A removable cover closes the front of an air conditioner's case, 446 x 746 mm, in which a shelf parts a wet outdoor bay below from cabinet air above; one seal on the cover has to close both the rim and that shelf. The cover is 447 x 747 mm inside its rim, and the case offers flat lips 15 mm wide at sides and top, 25 mm at the base, and the shelf's lip from 223 to 234 mm above the underside. Twelve spacers, 7 mm across, hold cover and lips 2 mm apart at x ±215.5 with heights of 147.5, 337.5, 527.5 and 717.5 mm, at x 0 and ±197.5 with 14.5 mm, and at x 0 with 738.5 mm. None stands on the shelf's lip: a rail welded across the cover's inside, just below that lip, keeps the cover from bowing there by more than 0.25 mm. Service opens the joint repeatedly, and 2,000 seals a year are required.

Two windows in one sheet of foam do the whole job: the bar between them seals the shelf, and because it is cut in one with the rim, it has no butt joints where outdoor air could slip round its ends.

The foam is closed-cell EPDM, 3 mm thick, which the 2 mm spacers let the screws squeeze by a third and no further. That protects it when the cover is refitted. On the shelf, where only the rail backs the cover, a bow of 0.25 mm still leaves 0.75 mm of squeeze, a quarter of the foam. Over about 42,000 mm² at 20 kPa it pushes with 840 N, or 70 N at each of the twelve spacers.

Outside it measures 445 x 745 mm, 1 mm inside the cover's rim all round. The bands are 14.5 mm wide at sides and top, 24.5 mm at the base and 11 mm on the shelf, as the lips allow. Holes of 6.5 mm grip the 7 mm spacers, so they stay with the cover when it comes off. Die cutting makes windows and holes in one stroke, and an adhesive face holds the gasket to the cover.

The part in build123d (millimetres):

```python
"""Cover gasket.

Its origin is the middle of the case's width and height, 373 mm above the underside; y points up, and z from the lips to the cover.
The heights among the constants count from 20 mm below the underside, but those in ANGLE_SCREWS_Z from the middle of the case's height.
"""

import math
from build123d import *

T = 1  # panels; every inside bend radius is one thickness
T_HEAVY = 1.5  # base, flange angles, fan brackets
SEAM = 0.5  # between neighbouring edges
TAB_HOLE = 11  # holes of a bolted flange, from the outside of its bend
CASE_W, CASE_H = 446, 746
FLANGE = 20  # both legs of the mounting angles
SIDE = CASE_W / 2
BOTTOM = FLANGE
TOP = BOTTOM + CASE_H
MID = (BOTTOM + TOP) / 2
FRONT = 3  # the case's front lips, behind the cover and its gasket
BACK = 164.5
LIP, BASE_LIP = 15, 25
OPENING = SIDE - LIP
LIP_X = SIDE - LIP / 2
ANGLE_SCREW_Y = 25
ANGLE_SCREWS_Z = (-345, -115, 115, 345)
ANGLE_SCREWS_X = (-165, -55, 55, 165)
FOAM = 3
COVER_SPACER = (7, 4.3)
SPACER_GRIP = 0.5
COVER_SCREWS_Z = [167.5 + 190 * k for k in range(4)]
COVER_SCREWS_X, COVER_SCREW_LOW = (-197.5, 0, 197.5), 34.5
WALL_Y = 90  # the partition's cabinet-side face
SHELF_Z = 243  # top of its shelf
SHELF_LIP_Z = 254
BULKHEAD_TOP = 262
BACK_SCREWS_Z = (285, 511, 737)
INNER_FAN_AT = (-86.5, 644.5)
RING_CIRCLE = 158
COIL_X, COIL_L = -153, 340
EVAPORATOR_SCREWS_Z = (445, 461)
BOX_X, BOX_W = 129.5, 121  # its side walls are the cheeks of the terminal recess
BOX_LEFT, BOX_RIGHT = BOX_X - BOX_W / 2, BOX_X + BOX_W / 2
BOX_SCREWS = [(49, 677), (49, 551), (201, 570)]
RECESS_DEPTH = 14
RECESS_SCREWS_Z = (551, 575)
LEFT, RIGHT, FORE, AFT, DOWN, UP = (-1, 0, 0), (1, 0, 0), (0, -1, 0), (0, 1, 0), (0, 0, -1), (0, 0, 1)


def at(x, y, z, way=UP):
    """A place whose own z points that way."""
    return Location(Plane((x, y, z), x_dir=AFT if way[0] else RIGHT, z_dir=way))


def behind(places, stack):
    """The far side of a stack of sheets, facing away."""
    return [place * Pos(0, 0, -stack) * Rot(180, 0, 0) for place in places]


def corners(centre, wide, high):
    return [(centre[0] + i * wide / 2, centre[1] + k * high / 2) for i in (-1, 1) for k in (-1, 1)]


def on_circle(centre, d):
    """Four holes on a bolt circle, at 45 degrees."""
    return corners(centre, d / math.sqrt(2), d / math.sqrt(2))


SCREWS = {
    "cover left": [at(-LIP_X, 0, z, FORE) for z in COVER_SCREWS_Z],
    "cover right": [at(LIP_X, 0, z, FORE) for z in COVER_SCREWS_Z],
    "cover top": [at(0, 0, TOP - LIP / 2, FORE)],
    "cover base": [at(x, 0, COVER_SCREW_LOW, FORE) for x in COVER_SCREWS_X],
    "cover box": [at(x, 0, z, FORE) for x, z in BOX_SCREWS],
    "cover ring": [at(x, 0, z, FORE) for x, z in on_circle(INNER_FAN_AT, RING_CIRCLE)],
    "angle left": [at(-SIDE - T_HEAVY, ANGLE_SCREW_Y, MID + z, LEFT) for z in ANGLE_SCREWS_Z],
    "angle right": [at(SIDE + T_HEAVY, ANGLE_SCREW_Y, MID + z, RIGHT) for z in ANGLE_SCREWS_Z],
    "angle top": [at(x, ANGLE_SCREW_Y, TOP + T_HEAVY) for x in ANGLE_SCREWS_X],
    "angle base": [at(x, ANGLE_SCREW_Y, BOTTOM - T_HEAVY, DOWN) for x in ANGLE_SCREWS_X],
    "back left": [at(-LIP_X, BACK + T, z, AFT) for z in BACK_SCREWS_Z],
    "back right": [at(LIP_X, BACK + T, z, AFT) for z in BACK_SCREWS_Z],
    "back top": [at(0, BACK + T, TOP - LIP / 2, AFT)],
    "back bulkhead": [at(0, BACK + T, BULKHEAD_TOP + LIP / 2, AFT)],
    "evaporator": [at(x, WALL_Y - T, z, FORE) for x in (COIL_X - T + TAB_HOLE, COIL_X + COIL_L + T - TAB_HOLE) for z in EVAPORATOR_SCREWS_Z],
    "recess": [at(x, RECESS_DEPTH + TAB_HOLE, z, way) for x, way in ((BOX_LEFT - T, LEFT), (BOX_RIGHT + T, RIGHT)) for z in RECESS_SCREWS_Z],
}
COVER_SPACERS = behind([place for edge in ("left", "right", "top", "base") for place in SCREWS["cover " + edge]], T)


def block(xs, ys, zs, mode=Mode.ADD):
    """A box between these limits."""
    with Locations((min(xs), min(ys), min(zs))):
        Box(*[abs(b - a) for a, b in (xs, ys, zs)], align=Align.MIN, mode=mode)


def pierce(places, d, reach=5):
    with Locations(*places):
        Cylinder(d / 2, 2 * reach, mode=Mode.SUBTRACT)


def frame(outer, inner, thick, corner=2):
    """A flat frame of cut sheet on z = 0."""
    with BuildSketch(mode=Mode.PRIVATE) as outline:
        RectangleRounded(*outer, corner)
        if inner:
            RectangleRounded(*inner, corner, mode=Mode.SUBTRACT)
    extrude(outline.sketch, amount=thick)


def local(home, places):
    """Places of the machine, as a piece that lies at home sees them."""
    return [home.inverse() * place for place in places]


COVER_GASKET_AT = at(0, (T + FRONT + FOAM) / 2, MID, FORE)

with BuildPart() as gasket:  # its cross bar parts the outdoor side from the cabinet side
    frame((CASE_W - 2 * SEAM, CASE_H - 2 * SEAM), None, FOAM)
    for low, high in ((BOTTOM + BASE_LIP, SHELF_Z), (SHELF_LIP_Z, TOP - LIP)):
        block((-OPENING, OPENING), (low - MID, high - MID), (0, FOAM), Mode.SUBTRACT)
    pierce(local(COVER_GASKET_AT, COVER_SPACERS), COVER_SPACER[0] - SPACER_GRIP)

result = gasket.part
```
